An oven door's handle turns a stainless spindle of 11.94 mm diameter through 90°, and this bearing carries the spindle through the hollow door. Measured back from the door's outer face, the skin is 1.52 mm thick with a 20.3 mm hole, a sheet liner lies from 44.8 to 46 mm with an 18.3 mm hole, and the latch hook's front face is at 60 mm; the handle's hub seats 2 mm ahead of the face, and a wave washer, 12.5 × 18 mm and 1.2 mm high when free, must be squeezed to 0.7 mm in front of the hook to give about 60 N. If someone forces the open handle with 100 N, the hook's stop pushes the spindle sideways with 100 × 90 ÷ 14.5 = 620 N at 64 mm; the front end's rim stays in sight, and 600 a year are wanted.

A bearing held only in the 1.52 mm skin would rock under a side load 64 mm behind it. So this is one long sleeve that also passes through the liner, where its 18 mm body has 0.15 mm of play all round before the sheet supports it.

Beyond the liner the load has an 18 mm lever. If the sleeve took all of it, its 18 × 12 mm section would see 620 × 18 ÷ 460 = 24 MPa, little for brass.

Brass C360 runs well on a stainless spindle and turns quickly from bar. The bore is 12 mm, 0.06 mm over the spindle.

In front, a 28 × 2 mm collar covers the skin's hole and gives the handle its seat; it is chromed because its rim shows. Behind it, M20 × 1 takes a nut that clamps the skin. The body is thinner than the thread's root, so that the nut passes over it. The rear end stops at 59.3 mm, which leaves exactly the washer's 0.7 mm.

CAD program (FreeCAD, mm):

```python
"""Latch bush. z = 0 is the door's outer face, and z runs forward to the handle, so depths behind the face are negative."""

import math
import FreeCAD as App
import Part
from FreeCAD import Vector

WAVE_GAP = 0.7  # the latch's wave washer, 0.25 thick and 1.2 high when free, presses with about 60 N
HANDLE_SEAT = 2
SPINDLE_DIAMETER = 12
LATCH_BUSH = 20
LATCH_COLLAR = 28
CAM_Y = 60
LATCH_BUSH_THREAD = (LATCH_BUSH, 1, -1, -14)


def turned(profile):
    """A profile of (radius, height) points, revolved about z. A third number chamfers that corner."""
    corners = [Vector(point[0], 0, point[1]) for point in profile]
    points = []
    for i, point in enumerate(profile):
        corner = corners[i]
        if len(point) == 3:
            for neighbour in (corners[i - 1], corners[(i + 1) % len(corners)]):
                points.append(corner + (neighbour - corner).normalize() * point[2])
        else:
            points.append(corner)
    half = Part.Face(Part.makePolygon(points + points[:1]))
    return half.revolve(Vector(0, 0, 0), Vector(0, 0, 1), 360)


def screwed(d, pitch, shoulder, tip):
    """Profile points of an outside thread, from its relief at the shoulder to its chamfered tip."""
    root, step = d / 2 - 0.7 * pitch, math.copysign(pitch, tip - shoulder)
    return [(root, shoulder), (root, shoulder + 1.1 * step), (d / 2, shoulder + 2 * step), (d / 2, tip - 0.7 * step), (root, tip)]


r, bore, end, (*_, land, tip) = LATCH_BUSH / 2, SPINDLE_DIAMETER / 2, WAVE_GAP - CAM_Y, LATCH_BUSH_THREAD
bush = turned([(bore, HANDLE_SEAT, 0.4), (LATCH_COLLAR / 2, HANDLE_SEAT, 0.4), (LATCH_COLLAR / 2, 0), (r, 0), (r, land),
               *screwed(*LATCH_BUSH_THREAD), (r - 1, tip), (r - 1, end, 0.5), (bore, end, 0.3)])

result = bush
Part.show(result)
```
